Where the mains cord leaves a router's milling motor, it is bent with every move of the gantry. It needs a sleeve that spreads the bend. A separate clamp takes the pull.

The rubber cord, H05RN-F 2 x 0.75, is taken as 5.6 mm across. Take x along it, from the clamp's middle. The clamp ends at 3.5. At 7 to 9 stands a fork, open at the top, with a 7 mm round seat; it must hold the sleeve lengthwise. The motor's rear cup then surrounds the sleeve up to x 33, where its hole is 7.1 mm. The cup is fitted last, drawn over the sleeve from its free end, and comes off again for service.

Outside the cup, keep the sleeve within 25 mm. It is used indoors, in dust. 20,000 motors a year.

H05RN-F 2 x 0.75 is made between 5.7 and 7.4 mm across, not 5.6. In a 5.6 mm bore, a cord of 6.4 mm would swell a 7 mm neck to about 7.7 mm, too thick for a 7.1 mm hole. One bore and one clamp can't suit the whole range, so the cord is to be ordered at 6.0 to 6.4 mm, and the sleeve's bore is 6.4 mm. A cord maker must confirm these limits before the mould is made.

Neck, shoulder and tip grow with the bore, by 0.8 mm, and the neighbours must follow. The cup's designer is asked to widen the hole by 0.8 mm all along, to 7.9 mm at its end, and the nose's end round it from 8.6 to 9.4 mm. The carrier's designer is asked for a 7.8 mm seat in the fork and, together with the clamp's, for a grip of 5.7 mm instead of 4.9. Without these changes the sleeve doesn't fit. The new grip squeezes a 6.4 mm cord by 0.7 mm, as before, but a 6.0 mm one by only 0.3 mm, so the clamp must be pull-tested on the thinnest cord.

The cup has to pass over the sleeve through that 7.9 mm hole, yet the sleeve should be thicker than that where the cord starts to bend. A soft TPE solves this: the 8.8 mm shoulder squeezes through and springs out again in front of the hole, where it covers the gap. For service it must be worked back through, against 0.45 mm a side, which is to be tried.

From that shoulder the sleeve tapers over 20 mm to 7.4 mm, so its wall falls from 1.2 to 0.5 mm and the bend gets gradually freer. A thinner tip would be hard to fill. Twenty millimetres is short for a cord that moves so often, so it needs a flexing test.

Inside the cup the neck is 7.8 mm, to suit fork and hole. A head 11 mm across and 3 mm thick sits between clamp and fork and keeps the sleeve from being pulled out. It is injection moulded over a core pin, parted lengthwise, and gated at the hidden head.

The model, in CadQuery:

```python
"""Cord sleeve. x runs along the cord; the clamp's middle is at x = 214, and the rear cup ends at NOSE_END."""

import cadquery as cq

NOSE_END = 247
SLEEVE_END = 267
SLEEVE_ROOT = 8.8
CORD_D, SLEEVE_TIP = 6.4, 7.4  # the thickest cord to be ordered; the tip keeps a wall round it
SLEEVE_D = 7.8  # the neck that lies in the fork and the rear cup
FORK_X = 221
SLEEVE_HEAD = 11

bore, r = CORD_D / 2, SLEEVE_D / 2

result = (
    cq.Workplane("XY")
    .polyline([
        (FORK_X - 3, bore),
        (FORK_X - 3, SLEEVE_HEAD / 2),
        (FORK_X, SLEEVE_HEAD / 2),
        (FORK_X, r),
        (NOSE_END, r),
        (NOSE_END, SLEEVE_ROOT / 2),
        (SLEEVE_END, SLEEVE_TIP / 2),
        (SLEEVE_END, bore),
    ])
    .close()
    .revolve(360, (0, 0, 0), (1, 0, 0))
)
```
